Three small brushed motors in a robot vacuum cleaner, two for the wheels and one for the roller, need the same first gear: 300,000 a year.

The shaft is plain steel, 2.3 mm, and ends 12 mm from the motor's face. The gear drives acetal wheels of module 0.6, 20 degrees, profile shift −0.3: 42 teeth at 16.2 mm centres in the wheel drives, 50 teeth at 18.6 mm in the roller drive. Their teeth are 4 mm wide and lie 3.8 to 7.8 mm and 7.6 to 11.6 mm from the motor's face. Both ratios are set, at 3.5 and 4.17. Screw heads beside the shaft leave a radius of 5.5 mm.

The worst torque is 19 mN m, at the roller. Speed is up to 9,500 rpm, in a greased, closed case that gets warm.

Both ratios give 12 teeth. At 12 teeth a standard profile would be undercut, so I shift it by +0.3, which matches the wheels' −0.3 and keeps the centres. The tip diameter is 8.8 mm, inside the screw heads. Each tooth is thinned by 0.07 mm for backlash.

The shaft has no flat, so the gear must hold by a press fit. Plastic would creep and let go in the warmth. Free-cutting brass holds, is quick to turn and hob, and runs well against acetal. The bore is 2.28 mm, 0.02 under the shaft. Even at 100 MPa of contact pressure and a friction of 0.1 it holds 100 × π × 2.3 × 5 × 0.1 × 1.15 = 415 N mm, against 19 needed.

A length of 5 mm covers the 4 mm wheels with 1 mm to spare, so the pressing depth need not be exact. The shaft's rear end must stand on an anvil meanwhile: even at 100 MPa the pressing takes 100 × π × 2.3 × 5 × 0.1 = 361 N, which must not pass through the motor's bearings. Blanks are turned and reamed from bar before hobbing.

The model, in build123d:

```python
"""Motor pinion. z = 0 is its end toward the motor, which sits 3.4 mm from the motor's face in the wheel drives and 6.8 mm in the roller drive."""

import math
from build123d import *

DRAFT = 0.7
PINION = (0.6, 12, 0.3)
BACKLASH = 0.07  # off each tooth
PINION_L = 5
PINION_BORE = 2.28
CUT = Mode.SUBTRACT
ORIGIN = [(0, 0)]


def polar(r, angle):
    return r * math.cos(math.radians(angle)), r * math.sin(math.radians(angle))


def poly(*corners):
    """Corners are (x, y) or (x, y, radius)."""
    points = [corner[:2] for corner in corners]
    twice_area = sum(a[0] * b[1] - a[1] * b[0] for a, b in zip(points, points[1:] + points[:1]))
    with BuildSketch() as sketch:
        Polygon(*(points if twice_area > 0 else points[::-1]), align=None)
        for x, y, *r in corners:
            if r:
                fillet(sketch.vertices().sort_by_distance((x, y, 0))[0], *r)
    return sketch.sketch


def prism(sketch, z0, z1, draft=DRAFT, on=Plane.XY):
    """The sketch at z0, drawn out to z1 and narrowing by the draft on its way."""
    face = sketch.faces()[0]
    face, way = face if face.normal_at().Z > 0 else -face, Vector(0, 0, abs(z1 - z0))
    solid = Solid.extrude_taper(face, way, draft) if draft else Solid.extrude(face, way)
    return (solid if z1 > z0 else solid.mirror(Plane.XY)).moved(on.location * Pos(0, 0, z0))


def revolved(profile):
    """The profile (r, z) turned about z."""
    return Solid.revolve(poly(*profile).face().moved(Plane.XZ.location), 360, Axis.Z)


def pad(sketch, z0, z1, draft=DRAFT, mode=Mode.ADD, at=ORIGIN, on=Plane.XY):
    solid = prism(sketch, z0, z1, draft, on)
    with Locations(*at):
        add(solid, mode=mode)


def turned(profile, mode=Mode.ADD, at=ORIGIN):
    solid = revolved(profile)
    with Locations(*at):
        add(solid, mode=mode)


def hole(d, mouth, end, at=ORIGIN, draft=0, lead=0):
    """A hole, d across at its end, with a lead-in chamfer at its mouth."""
    r, way = d / 2 + abs(end - mouth) * math.tan(math.radians(draft)), math.copysign(lead, end - mouth)
    turned([(0, mouth), *[(r + lead, mouth)] * bool(lead), (r, mouth + way), (d / 2, end), (0, end)], CUT, at)


def gear_outline(gear, gap_on_x):
    """Teeth of 20 degrees, which the hob cuts as involutes. Here each flank is one arc, on this pinion up to 0.025 mm off the involute, so don't measure backlash on the model. Pinions have a tooth on the x axis and wheels a gap, so that a train in line meshes."""
    m, teeth, shift = gear
    r, pressure = m * teeth / 2, math.radians(20)
    base, tip, root = r * math.cos(pressure), r + m * (1 + shift), r - m * (1.25 - shift)
    involute = lambda a: math.tan(a) - a
    thick = m * (math.pi / 2 + 2 * shift * math.tan(pressure)) - BACKLASH
    half = lambda at: math.degrees(thick / 2 / r + involute(pressure) - involute(math.acos(min(base / at, 1))))
    flank = [root, (max(root, base) + tip) / 2, tip]
    edges, step = [], 360 / teeth
    for middle in (step * (k + gap_on_x / 2) for k in range(teeth)):
        up, down = [polar(a, middle - half(a)) for a in flank], [polar(a, middle + half(a)) for a in flank[::-1]]
        edges += [Edge.make_three_point_arc(*up), Edge.make_line(up[-1], down[0]), Edge.make_three_point_arc(*down),
                  Edge.make_line(down[-1], polar(root, middle + step - half(root)))]
    return Face(Wire(edges))


def teeth(gear, z0, z1, gap_on_x):
    pad(gear_outline(gear, gap_on_x), z0, z1, 0)


gear = PINION
length = PINION_L
bore = PINION_BORE

with BuildPart() as blank:
    teeth(gear, 0, length, False)
    hole(bore, 0, length)

result = blank.part
```
